A saw's spindle passes through a stainless wall that keeps slurry off the drives. The spindle also plunges, so the wall has a tall slot. This part must shut the slot at every depth. Sizes count from the spindle's axis at rest.
- The spindle rises 1 mm and sinks 32 mm.
- Slot: 68 mm wide, from 35 mm above to 66 mm below.
- Barrel: 64 mm across, cut flat 25 mm below its axis. It slides 228 mm lengthwise through the part, and may sit 1.5 mm out of true to the wall.
- Four fixed bushes on the wall, 8 mm thick and 8.4 mm long under 16 mm heads, stand 54 mm to either side, 22.5 mm above and 53.5 mm below.
- A wiper pack 3.5 mm thick goes on the front, with M3 x 10 screws on a 66 mm square.
- A drain mouth 118 mm below must stay open.
- Wet, without grease. 100 a year.

The barrel itself can carry the shutter up and down, so no drive is needed. I cut it from 8 mm acetal by laser, because acetal slides on wet stainless without grease. The sheet must be bought planed to 8 mm, within 0.1 mm: as extruded it can be about 1 mm too thick, and the 8.4 mm bushes leave only 0.4 mm before their heads clamp the plate.

It is 132 x 152 mm. At both ends of the stroke it still overlaps the slot by 9 mm, and at the lowest point it ends 10 mm above the drain mouth.

The hole follows the barrel's section, flat included, with 0.2 mm of play. The plate therefore moves with the barrel, while the barrel can slide through.

Four upright slots, 11 mm wide and 44 mm long, run on the bushes. They leave 1.5 mm all round each bush at the ends of the stroke. The plate can float with a barrel that is out of true, where close slots would jam. They lie 14.5 mm outside the wall's slot, so they never open a way through.

An M3 x 10 screw passes the 3.5 mm pack and has 6.5 mm left, which 8 mm of acetal takes without the tip touching the wall. The four holes are tapped.

CAD program (FreeCAD, mm):

```python
"""Splash plate. The barrel takes it along, so that it shuts the wall's slot at every depth."""

import math
import FreeCAD as App
import Part
from FreeCAD import Vector

X = Vector(1, 0, 0)


def pair(half, middle=0):
    return middle - half, middle + half


DEPTH_TRAVEL = (-1, 32)
BARREL_D = 64
BARREL_FLAT = 25
SHUTTER_SIZE = (132, 152)
SHUTTER_THICK = 8
SHUTTER_PLAY = 0.2
GUIDE_D = 8
GUIDE_PLAY = 1.5
SHUTTER_SEATS = [(y, z) for y in pair(54) for z in pair(38, -sum(DEPTH_TRAVEL) / 2)]
WIPER_SEATS = [(y, z) for y in pair(33) for z in pair(33)]


def prism(edges):
    """A closed outline in the YZ plane, extruded through the plate."""
    return Part.Face(Part.Wire(edges)).extrude(X * SHUTTER_THICK)


def barrel_section(play):
    radius, flat = BARREL_D / 2 + play, -BARREL_FLAT - play
    half = math.sqrt(radius**2 - flat**2)
    left, right = Vector(0, -half, flat), Vector(0, half, flat)
    return [
        Part.Arc(left, Vector(0, 0, radius), right).toShape(),
        Part.LineSegment(right, left).toShape(),
    ]


def slot(y, low, high, r):
    """An upright slot; low and high are the centres of its round ends."""
    a, b = Vector(0, y - r, low), Vector(0, y + r, low)
    c, d = Vector(0, y + r, high), Vector(0, y - r, high)
    return [
        Part.Arc(a, Vector(0, y, low - r), b).toShape(),
        Part.LineSegment(b, c).toShape(),
        Part.Arc(c, Vector(0, y, high + r), d).toShape(),
        Part.LineSegment(d, a).toShape(),
    ]


r = GUIDE_D / 2 + GUIDE_PLAY
width, height = SHUTTER_SIZE
plate = Part.makeBox(SHUTTER_THICK, width, height, Vector(0, -width / 2, -height / 2))
plate = plate.makeFillet(6, [e for e in plate.Edges if abs(e.Length - SHUTTER_THICK) < 1e-6])

cuts = [prism(barrel_section(SHUTTER_PLAY))]
for y, z in WIPER_SEATS:
    cuts.append(Part.makeCylinder(3 / 2, SHUTTER_THICK + 2, Vector(-1, y, z), X))
for y, z in SHUTTER_SEATS:
    cuts.append(prism(slot(y, z + DEPTH_TRAVEL[0], z + DEPTH_TRAVEL[1], r)))

result = plate.cut(cuts).removeSplitter()
Part.show(result)
```
